A drone's arms are plugged in by hand, often carelessly. This part is the plug-in end of the arm. It also carries the arm's half of the electrical plug.

Datum: the mouth of the body's socket, inwards negative.
- Socket: 42 H8 bore. A notch 3.2 mm wide and 10 mm long at its mouth takes a 3 mm key.
- A nut with a 48.6 mm bore pulls the part against the mouth by a lip at +2.5, open up to 43.9 mm across.
- Arm: bored 38 mm, 29 mm deep, its end at +2.65. Two opposite M3 screws enter through it at +27.
- Plug carrier: 37.7 mm across, with a 40.6 × 1.2 mm lip, its face at −31.2. A 2 mm pin holds it at −25.2, a quarter turn from the key.
- Leads pass through the middle.

The rotor lifts 38 N at +253. Rain, frequent plugging. 900 a year.

Everything here is round and concentric, so it is turned from 6061-T6, with nose, flange and bores in one chucking. Anodising gives the sliding nose a hard skin.

The nose is 41.95 mm and enters by 30 mm. Its first 8 mm is only 41.6 mm, with a taper behind, so an arm offered at an angle finds the bore and straightens before the close fit begins. The 3 mm key at −8 stands out 1.8 mm and clocks the arm before the plug meets.

The flange, 45.5 × 2.5 mm, is what the nut clamps. Behind it a 37.8 mm tail is bonded in the arm with 0.1 mm of adhesive all round. Its wall is 1 mm: 38 N at 250 mm is 9.5 N m, or 9 MPa on 1,036 mm³. At the screws it thickens to 3 mm, which gives M3 six turns of thread. The nose is bored 38 mm for the carrier, and the narrowest passage for leads is 31.8 mm.

CAD program (FreeCAD, mm):

```python
"""Arm spigot. Bonded and screwed in an arm; carries the key, and the plug's carrier on a pin."""

import FreeCAD as App
import Part
from FreeCAD import Vector

TENON_BOND = 0.1
SPIGOT_D, SPIGOT_L, SPIGOT_PLAY = 42, 30, 0.05  # H8/f7
NOSE_RELIEF, NOSE_L = 0.4, 8  # the nose runs under size, so that an arm that is offered askew rights itself
FLANGE_D, FLANGE_T, TAIL_END, SPIGOT_SCREW = 45.5, 2.5, 30.5, 27
KEY_AT = -8
KEY_HOLE = 3.1
CARRIER_SEAT = 38
CARRIER_LIP = (40.6, 1.2)
CARRIER_PIN_HOLE = 2.05
CARRIER_PIN_AT = -6
ARM_CARRIER_Z = -SPIGOT_L - CARRIER_LIP[1]
ARM_D = 40
ROOT_BORE = 38


def turned(profile):
    """A solid of revolution about z from its (radius, height) corners."""
    points = [Vector(r, 0, z) for r, z in profile]
    face = Part.Face(Part.makePolygon(points + points[:1]))
    return face.revolve(Vector(0, 0, 0), Vector(0, 0, 1), 360)


_fit, _nose, _tail, _seat = (SPIGOT_D - SPIGOT_PLAY) / 2, (SPIGOT_D - NOSE_RELIEF) / 2, ROOT_BORE / 2 - TENON_BOND, CARRIER_SEAT / 2
SPIGOT_NOSE = [(_nose - 0.5, -SPIGOT_L), (_nose, 1 - SPIGOT_L), (_nose, NOSE_L - SPIGOT_L), (_fit, NOSE_L + 1.5 - SPIGOT_L), (_fit, 0), (FLANGE_D / 2, 0), (FLANGE_D / 2, FLANGE_T)]
SPIGOT_TAIL = [(_tail, FLANGE_T), (_tail, TAIL_END - 0.6), (_tail - 0.6, TAIL_END)]
SPIGOT_BORE = [(_seat + 0.3, -SPIGOT_L), (_seat, 0.3 - SPIGOT_L), (_seat, -1.5), (_tail - 1, 0), (_tail - 1, SPIGOT_SCREW - 4.5), (_tail - 3, SPIGOT_SCREW - 2.5), (_tail - 3, TAIL_END)]
CARRIER_PIN_Z = ARM_CARRIER_Z - CARRIER_PIN_AT

blank = turned(SPIGOT_NOSE + SPIGOT_TAIL + SPIGOT_BORE[::-1])
spigot = blank.cut(Part.makeCylinder(KEY_HOLE / 2, SPIGOT_D, Vector(0, 0, KEY_AT), Vector(1, 0, 0)))
spigot = spigot.cut(Part.makeCylinder(CARRIER_PIN_HOLE / 2, SPIGOT_D, Vector(0, 0, CARRIER_PIN_Z), Vector(0, 1, 0)))
spigot = spigot.cut(Part.makeCylinder(3 / 2, ARM_D, Vector(-ARM_D / 2, 0, SPIGOT_SCREW), Vector(1, 0, 0)))

result = spigot
Part.show(result)
```
